A show figure's waist drive stands above a steel base plate on four supports. This part is one support. Eight are needed a year.

- Height: 138 mm from the base plate's top to the drive plate's underside. All four must match, so that the drive sits level.
- Below: the part is joined for good to the 8 mm steel base plate.
- Above: the drive plate is 8 mm thick, with a 6.6 mm hole on the support's axis. An M6 x 20 screw comes from above, and the drive must come off for service.
- Load: up to 145 N sideways at the top when the drive stalls, and 400 N along the axis.
- Room: at one of the four places, a sensor's flat side is 7 mm from the support's axis.
- Indoors, under a cover.

The sensor leaves 7 mm from the axis, so a 14 mm round would touch it. I take 12 mm bar, which keeps 1 mm clear.

It is strong enough. Even if the drive plate gave no help against tilting, 145 N x 138 mm = 20 N m would bend the foot with 118 MPa. With both ends held square it is half that. S235 suits this, and it welds to the base plate.

Each piece is faced to length in the lathe. A sawn end would leave the drive rocking on three supports. The M6 thread is made from the same end, on the axis. The screw passes the 8 mm plate and enters 12 mm, so the thread is 14 mm deep.

The rest stays plain bar. The foot has no flange, because the weld takes its place.

The part in CadQuery (millimetres):

```python
"""Pillar."""

import cadquery as cq

SEAT_Z = 723
PLATE_T = 8
WAIST_PLATE_Z, PELVIS_PLATE_T, PILLAR_D = 877, 8, 12

PILLAR_L = WAIST_PLATE_Z - PLATE_T - SEAT_Z - PELVIS_PLATE_T

pillar = (
    cq.Workplane("XY")
    .circle(PILLAR_D / 2)
    .extrude(PILLAR_L)
    .faces(">Z")
    .workplane()
    .hole(6, 14)
)

result = pillar
```
